- Covers one side of the lifting gear at the foot of a treatment chair; 50 a year.
- Datum: chair's middle plane and the floor; x toward the feet, z up.
- Two posts end 263 mm from the middle plane, tapped M5, at (x, z) = (830, 70) and (815, 195).
- A bent cover strip closes the gap to the hood on the other side. Its edge is 189.5 mm from the middle plane. Its outer face runs up at x = 1162 to z = 75, slopes to (955, 322), then runs level toward the head to x = 805. Corners R60 and R90. The two should meet flush.
- Over this cover, the lowered seat's underside stays above z = 355.
- Knocked by shoes, wiped daily; comes off for service.

A shallow dish with rounded edges, in small numbers, is vacuum formed from ABS. The wall is 3 mm, enough for a shoe's knock with two posts behind it.

Its open rim starts 190 mm from the middle plane and follows the strip's outline, so both surfaces meet flush with a 0.5 mm joint. Toward the head the outline slopes down again to the floor and closes the side. The top, at z = 322, stays more than 30 mm under the lowered seat.

The dish is 76 mm deep, which brings its inner face exactly on to the posts' ends. Two M5 screws in 5.5 mm holes pull it against them, and with these out it comes away sideways. The walls lean 20°, so the sheet isn't drawn thin and leaves the tool easily. The outer edge has an 18 mm radius. A low skirt stands 4 mm proud near the floor.

The model, in build123d:

```python
"""Near hood, on the patient's right. Here x runs toward the feet, y is the height over the floor, and z runs outward from 190 beside the chair's middle plane."""

import math
from functools import cache
from build123d import *

CLEAR = {3: 3.4, 4: 4.5, 5: 5.5, 6: 6.6, 8: 9, 12: 13}
COVER_WALL = 3
HUMP = [(1162, -90, 55), (1162, 75, 60), (955, 322, 90), (730, 322, 200), (530, 175, 150), (516, -90, 55)]
HUMP_DEEP = 76
HUMP_POSTS = ((830, 70), (815, 195))
HUMP_SKIRT = (80, 4)
COVER_EDGE = 18
DOWN = (Align.CENTER, Align.CENTER, Align.MAX)
CUT = Mode.SUBTRACT


def edges_through(points, closed):
    """Straights through (x, y) points; a third number rounds that corner, or chamfers it if it is negative."""
    spots, edges, corners = [Vector(*p[:2]) for p in points], [], []
    for k, p in enumerate(points):
        size, at = p[2] if len(p) > 2 else 0, spots[k]
        if not size:
            corners.append((at, at, None))
            continue
        back, on = (spots[k - 1] - at).normalized(), (spots[(k + 1) % len(spots)] - at).normalized()
        half = math.radians(back.get_angle(on)) / 2
        leg = size / math.tan(half) if size > 0 else -size
        a, b = at + back * leg, at + on * leg
        crown = at + (back + on).normalized() * (size / math.sin(half) - size)
        corners.append((a, b, Edge.make_three_point_arc(a, crown, b) if size > 0 else Edge.make_line(a, b)))
    for k, (_, leaves, edge) in enumerate(corners):
        edges += [edge] if edge else []
        arrives = corners[(k + 1) % len(corners)][0]
        if (closed or k < len(corners) - 1) and (arrives - leaves).length > 1e-6:
            edges.append(Edge.make_line(leaves, arrives))
    return edges


def outline(points, plane=Plane.XY):
    """A face through those points, looking along the plane's z."""
    face = Face(Wire(edges_through(points, True)))
    return plane * (face if face.normal_at().Z > 0 else Face(Wire(edges_through(points[::-1], True))))


def beside(points, by, closed=False):
    """The same path, moved to its left."""
    out = []
    for k, p in enumerate(points):
        ways = [(Vector(*points[b % len(points)][:2]) - Vector(*points[a][:2])).normalized() for a, b in ((k - 1, k), (k, k + 1)) if closed or 0 <= a and b < len(points)]
        left = Vector(0, 0, 1).cross(ways[0] + ways[-1]).normalized()
        at = Vector(*p[:2]) + left * (by / left.dot(Vector(0, 0, 1).cross(ways[0])))
        out.append((at.X, at.Y, p[2] - math.copysign(1, ways[0].cross(ways[-1]).Z) * by) if len(p) > 2 and p[2] else (at.X, at.Y))
    return out


def box_plan(x0, x1, y0, y1, r=0):
    return [(x0, y0, r), (x1, y0, r), (x1, y1, r), (x0, y1, r)]


def bore(d, depth):
    """A hole down from each current place."""
    Cylinder(d / 2, depth, align=DOWN, mode=CUT)


def swollen(core, by):
    """A convex core, grown all round: its edges get that radius."""
    return core.solid().offset_3d([], by, kind=Kind.ARC).solid()


def tapered(plan, z0, z1, draft):
    """A block on that plan at z = 0, which narrows upward."""
    block = Solid.extrude(outline(plan, Plane.XY.offset(z0)), Vector(0, 0, z1 - z0))
    return block.draft([face for face in block.faces() if abs(face.normal_at().Z) < 0.5], Plane.XY, draft)


def blister(plan, height, edge, draft, under=0):
    """A formed cover's outside, which has that plan at z = 0; less a wall, its tool."""
    return swollen(tapered(beside(plan, edge / math.cos(math.radians(draft)), True), -40, height - edge, draft), edge - under)


def formed(form, wall, trim=None):
    """The shell over a tool, cut off at z = 0 and at a box."""
    with BuildPart() as shell:
        add(form())
        add(form(wall), mode=CUT)
        extrude(outline(trim or box_plan(-2000, 2000, -2000, 2000)), 500, mode=Mode.INTERSECT)
    return shell.part


@cache
def hump_form(under=0):
    top, proud = HUMP_SKIRT
    with BuildPart() as form:
        add(blister(HUMP, HUMP_DEEP, COVER_EDGE, 20, under))
        add(blister(box_plan(HUMP[5][0] + 12, HUMP[0][0] - 4, HUMP[0][1] - 20, top, 55), HUMP_DEEP + proud, COVER_EDGE, 20, under))  # skirt
    return form.part


def side_cover(form, deep, posts):
    with BuildPart() as cover:
        add(formed(form, COVER_WALL, box_plan(0, 2000, 0, 2000)))
        with Locations(*[(*spot, deep) for spot in posts]):
            bore(CLEAR[5], COVER_WALL + 1)
    return cover.part


@cache
def make_near_hood():
    return side_cover(hump_form, HUMP_DEEP, HUMP_POSTS)


result = make_near_hood()
```
